This bar closes the front of a small robot's bolted frame and joins it to the front axle beam. 300 are needed a year, for dry indoor use.

Positions are from the middle of its length; all neighbours are 20 mm high and flush with it.

- Front: a 530 mm slotted beam lies flat against it. The beam has a 6 mm slot at mid-height for M5 nuts, and is fitted last.
- Rear: two side rails butt against it, with M5 threads in their ends at ±235 and ±255 mm.
- Rear: two 20 mm stringers butt at ±80 mm. Corner brackets cover 90 to 118 and 197 to 225 mm on each side, and fix by M5 drop-in nuts for 6 mm slots.
- Underneath: ties fix with the same nuts at ±65 and ±95 mm.
- Load: 400 N down, shared by the rails.

Brackets and ties need 6 mm slots on two faces, so I saw the bar from 20 × 20 slotted 6063 profile, 530 mm long to match the beam. It is then drilled and anodised.

Screws pass through it both ways. Four enter from the front face into the rail ends at ±235 and ±255 mm. Their heads must not hold the beam off, so each hole has a 9.5 mm pocket cut through the slot's lips to its floor, 6.1 mm deep; a 5 mm high M5 cap head sits 1.1 mm below the face.

Four more enter from the rear and pull the beam on. They stand at ±40 mm, between the stringers, and at ±160 mm, between the two brackets on each side, so a key reaches them after the rails and stringers are on. The through holes are 5.5 mm.

CAD program (build123d, mm):

```python
"""Front cross member."""

import math
from build123d import *

SIDES = (1, -1)
CLEARANCE = {2: 2.4, 2.5: 2.9, 3: 3.4, 4: 4.5, 5: 5.5, 6: 6.6}
CELL = 20
SLOT_W = 6.2
SLOT_LIP = 1.6
SLOT_ROOM = 11
SLOT_DEPTH = 6.1
SLOT_WEB = 1.5
CORE_HOLE = 4.2
PROFILE_R = 1.5
PROFILE_BLEND = 0.4
FRAME_W = 530
BEAM_SCREW_X = (-160, -40, 40, 160)
RAIL_SCREW_X = [side * (FRAME_W / 2 - CELL * k) for side in SIDES for k in (0.5, 1.5)]
SCREW_POCKET = 9.5  # counterbore for an M5 cap screw


def facing(point, out, along=None):
    """A place at point whose z is out, and whose x is along."""
    return Plane(origin=point, x_dir=along, z_dir=out).location


def profile_section(cells):
    """Slotted profile, cells wide along x and one cell high."""
    half, core, web = CELL / 2, CELL / 2 - SLOT_DEPTH, SLOT_WEB * math.sqrt(0.5)
    slot = [(half + 1, SLOT_W / 2), (half - SLOT_LIP, SLOT_W / 2), (half - SLOT_LIP, SLOT_ROOM / 2), (SLOT_ROOM / 2 + web, SLOT_ROOM / 2), (core, core - web)]
    slot += [(x, -y) for x, y in reversed(slot)]
    neck = half - SLOT_ROOM / 2 - SLOT_WEB
    void = [(SLOT_DEPTH, core - web), (neck, half - neck - web), (neck, half - SLOT_LIP)]
    void += [(-x, y) for x, y in reversed(void)]
    void += [(-x, -y) for x, y in void]
    middles = [CELL * (k - (cells - 1) / 2) for k in range(cells)]
    with BuildSketch(mode=Mode.PRIVATE) as section:
        RectangleRounded(cells * CELL, CELL, PROFILE_R)
        with Locations(*[Pos(x, 0) * Rot(0, 0, a) for x in middles for a in (90, 270)], Pos(middles[-1], 0), Pos(middles[0], 0) * Rot(0, 0, 180)):
            Polygon(*slot, align=None, mode=Mode.SUBTRACT)
        for x in middles[1:]:
            with Locations((x - half, 0)):
                Polygon(*void, align=None, mode=Mode.SUBTRACT)
        fillet([v for v in section.vertices() if abs(v.X) < cells * half - PROFILE_R - 0.01 or abs(v.Y) < half - PROFILE_R - 0.01], PROFILE_BLEND)
        with Locations(*[(x, 0) for x in middles]):
            Circle(CORE_HOLE / 2, mode=Mode.SUBTRACT)
    return section.sketch


def profile(cells, length):
    """A length of profile along x, centred."""
    with BuildPart(mode=Mode.PRIVATE) as bar:
        with BuildSketch(Plane.YZ) as section:
            add(profile_section(cells))
        extrude(section.sketch, amount=length / 2, both=True)
    return bar.part


with BuildPart() as member:
    add(profile(1, FRAME_W))
    with Locations(*[facing((x, way * CELL / 2, 0), (0, way, 0)) for way, xs in ((1, BEAM_SCREW_X), (-1, RAIL_SCREW_X)) for x in xs]):
        CounterBoreHole(CLEARANCE[5] / 2, SCREW_POCKET / 2, SLOT_DEPTH)

result = member.part
```
